A robot arm's foot has a pocket in its front face with an angle encoder inside. The pocket must be closed against rain and jets of water, yet open for service.

Heights are from the foot's underside, widths from the pocket's centre line:

- Pocket: 21 mm to each side, from 3.5 to 28 mm high.
- M3 threads: 26.5 mm to each side, at 5 and 36 mm.
- The face around it is flat to 32 mm each side and up to 43 mm.
- Nothing inside stands out past the face.
- The joint is set in soft sealant.
- Quantity: 40 a year.

Nothing stands proud of the face, so a flat plate is enough. It is laser-cut from 2 mm aluminium sheet and painted. There is no bend and no groove, because the sealant does the sealing.

The plate is 62 x 41 mm with 4 mm corners. It overlaps the pocket by 10 mm at each side and 13 mm at the top, which is a generous bed for the sealant. At the bottom it overlaps by only 3.5 mm, and this is the edge to watch in a water test.

Four 3.4 mm holes match the threads. The lower pair sits 5 mm up, just beyond the ends of that narrow edge, and presses it down there. The middle of the edge is 26.5 mm from either screw and relies on the sheet's stiffness and the sealant, so look there first in the water test. At 2 mm the sheet bridges the 53 mm between the screws without a stiffening edge.

The model, in CadQuery:

```python
"""Foot cover, drawn flat: X runs across, with the pocket's centre line at -75; Y runs up, with the foot's underside at 155; Z points out of the foot."""

import cadquery as cq

CLEAR = {2: 2.4, 2.5: 2.9, 3: 3.4, 4: 4.5, 5: 5.5, 6: 6.6}
HULL_TOP = 155
YAW_Y = -75
FOOT_COVER = (YAW_Y - 31, YAW_Y + 31, HULL_TOP, 196)
FOOT_COVER_SCREWS = [(YAW_Y + s * 26.5, z) for s in (-1, 1) for z in (160, 191)]
COVER_T = 2

u0, u1, v0, v1 = FOOT_COVER

cover = (
    cq.Workplane("XY")
    .center((u0 + u1) / 2, (v0 + v1) / 2)
    .rect(u1 - u0, v1 - v0)
    .extrude(COVER_T)
    .edges("|Z")
    .fillet(4)
)
cover = (
    cover.faces(">Z")
    .workplane(origin=(0, 0, COVER_T))
    .pushPoints(FOOT_COVER_SCREWS)
    .hole(CLEAR[3])
)

result = cover
```
